Two of these jaws, one turned over, face each other in a bolt cutter and cut steel rod between their edges.

Datum: the jaw's own bolt; X forward along the edge, the other jaw towards -Y.

- Bolt shank 9.4 mm. With the edges shut, the jaws' bolt holes are 33.5 mm apart.
- Straps 19 mm wide, centred on the bolts, lie on both faces, 7.1 mm apart.
- A free roller, 6.5 x 6.5 mm, lies at (-1, -16.75) between the jaws and must keep them in step.
- Tail pivot at (-54.5, 2.2): 5.9 mm bolt, in a fork with a 7.3 mm gap and its floor 6.2 mm from the pivot.
- Work: 7 mm mild rod, centred 17 mm ahead of the bolt, and 4.8 mm hard wire.
- Load: 15 kN on the edge at X = 17, and 4.7 kN at the tail; 1.5 times that as an overload.
- The furnace hardens a piece whole, and once.
- 60,000 a year.

Hard wire needs a hard edge, and one whole hardening means that the body gets the same hardness. I choose 42CrMo4 at 56 HRC throughout. It is strong but will snap rather than bend if badly abused, so the shape has to stay gentle.

The jaw is drop forged and milled to 7 mm to run between the straps and in the tail's fork. The edge lies at Y = -16.75, half the hole distance, and reaches X = 31, well past the rod. Each bevel is 36° from the middle plane, 72° together, with a 0.3 mm land. The bevels are roughed soft and ground after hardening.

The roller sits in a round notch, 6.6 mm in diameter, half in each jaw. Behind it the edge side is in tension: 4.7 kN x 41.5 mm = 195 Nm on about 7 x 20 mm, less the pockets, or about 430 MPa. So the hollow there has an 8 mm radius. The tail eye's radius is 5.5 mm, inside the fork's 6.2. Shallow pockets, 0.8 mm deep, have sloping walls that leave the die.

The model, in FreeCAD:

```python
"""Jaw."""

import FreeCAD as App
import Part
from FreeCAD import Vector
from math import acos, atan2, cos, degrees, radians, sin, tan

DRAFT = 5
POCKET_DRAFT = 35
BLADE_T = 7
LINK_HOLE = 6
JAW_HOLE = 9.5
FORGE_STOCK = 1.1
JAW_PITCH, EDGE_LAND = 33.5, 0.3
EDGE_Y = -JAW_PITCH / 2
BEVEL_ANGLE, BEVEL_FROM, BEVEL_TO = 36, 6, 36
TAIL, TAIL_R = (-54.5, 2.2), 5.5
NOTCH_D = 6.6
NOTCH = (-1, -JAW_PITCH / 2)
JAW_NECK = (-13, -18.6, -8)  # a wide hollow under the straps, where the cut pulls hardest
JAW = [(*TAIL, TAIL_R), JAW_NECK, (-3.5, -12.6, 3.2), (5, -12.7, 5), (29.7, -14.5, 3.2), (-2, -25.2, 36)]
JAW_EDGE_R, TIP_X, TIP_LEAN = 2.6, 31.2, 8
JAW_POCKETS = [[(-44, 0, 1.5), (-14.5, -5, 1.5), (-14.5, 5.5, 1.5), (-44, 3, 1.5)], [(13, -5, 1.5), (20.5, -5, 1.5), (20.5, -4, 1.5), (13, 2, 1.5)]]
JAW_POCKET_DEPTH = 0.8
ORIGIN, Z_AXIS = Vector(0, 0, 0), Vector(0, 0, 1)


def polar(length, angle):
    return Vector(length * cos(radians(angle)), length * sin(radians(angle)), 0)


def heading(vector):
    return degrees(atan2(vector.y, vector.x))


def tangents(arcs, z):
    """For each arc of an outline: its start, middle and end."""
    normals = []
    for (x, y, r), (u, v, s) in zip(arcs, arcs[1:] + arcs[:1]):
        step = Vector(u - x, v - y, 0)
        normals.append(heading(step) - degrees(acos((r - s) / step.Length)))
    points = []
    for (x, y, r), start, end in zip(arcs, normals[-1:] + normals, normals):
        sweep = (end - start) % 360 if r > 0 else -((start - end) % 360)
        points.append([Vector(x, y, z) + polar(r, start + sweep * part) for part in (0, 0.5, 1)])
    return points


def outline(arcs, z):
    points = tangents(arcs, z)
    edges = []
    for (start, middle, end), following in zip(points, points[1:] + points[:1]):
        edges.append(Part.Arc(start, middle, end).toShape())
        edges.append(Part.LineSegment(end, following[0]).toShape())
    return Part.Wire(edges)


def drafted(arcs, height, draft, edge):
    """An outline raised from the parting plane, with draft and a rounded top edge."""
    inset = height * tan(radians(draft))
    top_arcs = [(x, y, r - inset) for x, y, r in arcs]
    solid = Part.makeLoft([outline(arcs, 0), outline(top_arcs, height)], True, True)
    top = max(solid.Faces, key=lambda face: face.CenterOfMass.z)
    return solid.makeFillet(edge, top.Edges)


def pocket(arcs, face_z, depth, edge, stock=0):
    """What a die sinks into the face at face_z, through the stock on it."""
    mouth = [(x, y, r + stock * tan(radians(POCKET_DRAFT))) for x, y, r in arcs]
    return drafted(mouth, depth + stock, POCKET_DRAFT, edge).mirror(Vector(0, 0, (face_z + stock) / 2), Z_AXIS)


def bevel(land):
    """What is taken off one face of a jaw to leave half of that land at the edge."""
    foot = Vector(BEVEL_FROM, EDGE_Y, land / 2)
    slope = Vector(0, cos(radians(BEVEL_ANGLE)), sin(radians(BEVEL_ANGLE)))
    corners = [foot - slope, foot + slope * 9, foot - slope + Vector(0, 0, 9)]
    profile = Part.Face(Part.makePolygon(corners + corners[:1]))
    return profile.extrude(Vector(BEVEL_TO - BEVEL_FROM, 0, 0))


def jaw_forging():
    jaw = drafted(JAW, BLADE_T / 2 + FORGE_STOCK, DRAFT, JAW_EDGE_R)
    for arcs in JAW_POCKETS:
        jaw = jaw.cut(pocket(arcs, BLADE_T / 2, JAW_POCKET_DEPTH, 1, FORGE_STOCK))
    return jaw.fuse(jaw.mirror(ORIGIN, Z_AXIS))


tip = Vector(TIP_X, EDGE_Y, -BLADE_T / 2)
corners = [tip, tip + polar(40, 90 - TIP_LEAN), Vector(-70, 20, -BLADE_T / 2), Vector(-70, EDGE_Y, -BLADE_T / 2)]
blank = Part.Face(Part.makePolygon(corners + corners[:1])).extrude(Vector(0, 0, BLADE_T))
jaw = jaw_forging().common(blank)
jaw = jaw.cut(bevel(EDGE_LAND)).cut(bevel(EDGE_LAND).mirror(ORIGIN, Z_AXIS))
for (x, y), d in (((0, 0), JAW_HOLE), (TAIL, LINK_HOLE), (NOTCH, NOTCH_D)):
    jaw = jaw.cut(Part.makeCylinder(d / 2, 2 * BLADE_T, Vector(x, y, -BLADE_T)))

result = jaw
Part.show(result)
```
